- Central column between the lower and upper plates of a lamp cage, and the only cable route between them.
- The plates' facing surfaces are 1,000 mm apart.
- At each end the column is welded into an 8 mm thick flange, bored to suit, with four M5 screws on a 62 mm circle. Only the flanges' outer faces may touch the plates.
- Inside run an 8 mm harness and a 3.5 mm earth wire. A 25 mm gland thread projects 2 mm below the upper plate, on the axis. A silicone cable grommet, 27.5 mm across, projects 2 mm above the lower plate, also on the axis.
- Room: a disc under the upper plate comes within 25 mm of the axis.
- Load: 10 N·m of bending at the ends when the machine is pushed.
- It stands among UV-C lamps and is wiped with disinfectant.
- 150 a year.

Cable room decides this part more than strength does. A 35 mm aluminium tube with a 2 mm wall has a 31 mm bore, wider than the 25 mm gland thread and the 27.5 mm grommet, and passes both cables easily. Its 17.5 mm radius leaves 7.5 mm to the disc.

At 10 N·m the section modulus of 1,619 mm³ gives a stress of 6 MPa, so the softening beside the welds does no harm.

The tube is sawn to 996 mm. Each end then stops 2 mm short of the plate, and the flange faces alone seat. It has no holes or threads; the flanges carry all the fixings. I polish it so that it wipes clean.

The part in CadQuery (millimetres):

```python
"""Post."""

import cadquery as cq

SKIN = 2
SHOULDER_TOP = 475
PLATE_T = 5
DRAIN_GAP = 3
DECK_TOP = SHOULDER_TOP - SKIN - DRAIN_GAP
HEAD_Z = 1475
TOP_Z = HEAD_Z - PLATE_T
CAGE_H = TOP_Z - DECK_TOP
POST_D, POST_WALL, POST_SHORT = 35, 2, 2

result = (
    cq.Workplane("XY")
    .circle(POST_D / 2)
    .circle(POST_D / 2 - POST_WALL)
    .extrude(CAGE_H - 2 * POST_SHORT)
)
```
